- Pivot for a hand lever that unlatches a machine's swinging console.
- Two fixed steel plates, 8 mm thick, carry it in reamed 12 mm holes. Their outer faces are 72 mm apart; the plates are welded into the console's arm and painted.
- Between them the lever's boss, 55 mm long with a 12 mm bore, turns through about 9 degrees.
- Load: up to 300 N across the pivot, from a firm pull by hand.
- It must come out with simple tools when the lever is replaced.
- Rain, dust and little care.
- One for each machine, 300 a year.

A plain headed pin does this. The 300 N is shared by two plates close beside the boss, so strength hardly matters; fit, rust and removal do.

The shank is 11.86 mm across, which leaves 0.14 mm in the 12 mm holes for free turning. A head of 18 x 4 mm stops it at one plate. At the other end a groove 9 mm across and 1.15 mm wide takes a standard E-clip. It starts 73.5 mm under the head, which leaves the clip 1.5 mm of play over a true 72 mm. Welded plates can stand 1 mm further apart and paint adds about 0.2 mm, 73.2 mm in all, and the clip then still has 0.3 mm. A groove at 72.3 mm, set for true plates, would start up to 0.9 mm short of the outer face, and on some machines the clip wouldn't go in. The end play does the lever no harm. Another 3.85 mm of shank beyond the groove backs the clip, with a chamfer to find the holes. Pull the clip, and the pin slides out by its head.

It is turned from C45 bar in one chucking and zinc plated against rust.

CAD program (FreeCAD, mm):

```python
"""Latch pivot."""

import FreeCAD as App
import Part
from FreeCAD import Vector

ARM_HALF = 36

groove = -2 * ARM_HALF - 1.5  # the welded and painted plates can stand 1.2 further apart
chamfer = 1

# half section as (radius, height)
points = [
    (0, 4),
    (9 - chamfer, 4),
    (9, 4 - chamfer),
    (9, 0),
    (5.93, 0),
    (5.93, groove),
    (4.5, groove),
    (4.5, groove - 1.15),
    (5.93, groove - 1.15),
    (5.93, groove - 5 + chamfer),
    (5.93 - chamfer, groove - 5),
    (0, groove - 5),
]
profile = Part.makePolygon([Vector(r, 0, z) for r, z in points + points[:1]])

result = Part.Face(profile).revolve(Vector(0, 0, 0), Vector(0, 0, 1), 360)
Part.show(result)
```
